- Stands a small mast on a drone's top plate and holds it upright.
- Mast: tube, 6 mm outside, 72 mm long, its lower end 11 mm above the plate.
- At the top sits a 32 g satellite antenna with a compass inside, so this part must not be magnetic.
- Plate: 2 mm thick with one 4.5 mm hole. An M4 x 10 screw comes up through it from below.
- Worst load: a careless hand pushing 10 N sideways, 85 mm above the plate.
- Dry outdoor use, 120 a year.

A hand on the antenna gives 10 N x 85 mm = 0.85 N m, and a single screw has to hold it. The foot therefore spreads to an 18 mm flange. Tipping over its 9 mm radius pulls the screw with about 95 N, which is little for an M4.

It is turned from 6061-T6 bar, which leaves the compass alone. A short cone leads from the flange to a 10 mm stem, 24 mm high.

From the top, a 6.1 mm bore goes down 13 mm, about two tube diameters. That gives the adhesive length to resist bending, and the floor of the bore sets the mast's end at 11 mm. The M4 thread runs from below up to that floor, so the screw gets 8 mm of engagement and stops short of the tube.

CAD program (build123d, mm):

```python
"""Mast foot."""

import math
from build123d import *

M4 = 4
MAST_D = 6
MAST_FOOT = 24
MAST_SEAT = 11
LOW = (Align.CENTER, Align.CENTER, Align.MIN)
CUT = Mode.SUBTRACT


def outline(points, radius=0, plane=Plane.XY):
    """A polygon with rounded corners, as a sketch. A third number is that corner's own radius."""
    with BuildSketch(plane) as sketch:
        with BuildLine():
            Polyline(*[point[:2] for point in points], close=True)
        make_face()
        for x, y, r in [(*point, radius)[:3] for point in points]:
            if r:
                fillet(sketch.vertices().sort_by(lambda v: math.hypot(v.X - x, v.Y - y))[0], r)
    return sketch.sketch


def turned(points):
    """A half section (radius, z), ready to be revolved."""
    return outline(points, plane=Plane.XZ)


def holes(d, depth, at, along=(0, 0, -1), core=0):
    """Cuts a hole at each mouth; with core it is a blind thread, whose drill goes on for 1.5."""
    for mouth in at:
        with Locations(Plane(origin=mouth, z_dir=along)):
            Cylinder(d / 2, depth, align=LOW, mode=CUT)
            if core:
                Cylinder(core / 2, depth + 1.5, align=LOW, mode=CUT)


with BuildPart() as foot:
    revolve(turned([(0, 0), (9, 0), (9, 2.5), (5, 5), (5, MAST_FOOT - 0.5), (4.5, MAST_FOOT), (0, MAST_FOOT)]), Axis.Z)
    holes(MAST_D + 0.1, MAST_FOOT - MAST_SEAT, [(0, 0, MAST_FOOT)])
    holes(M4, MAST_SEAT, [(0, 0, MAST_SEAT)])

result = foot.part
```
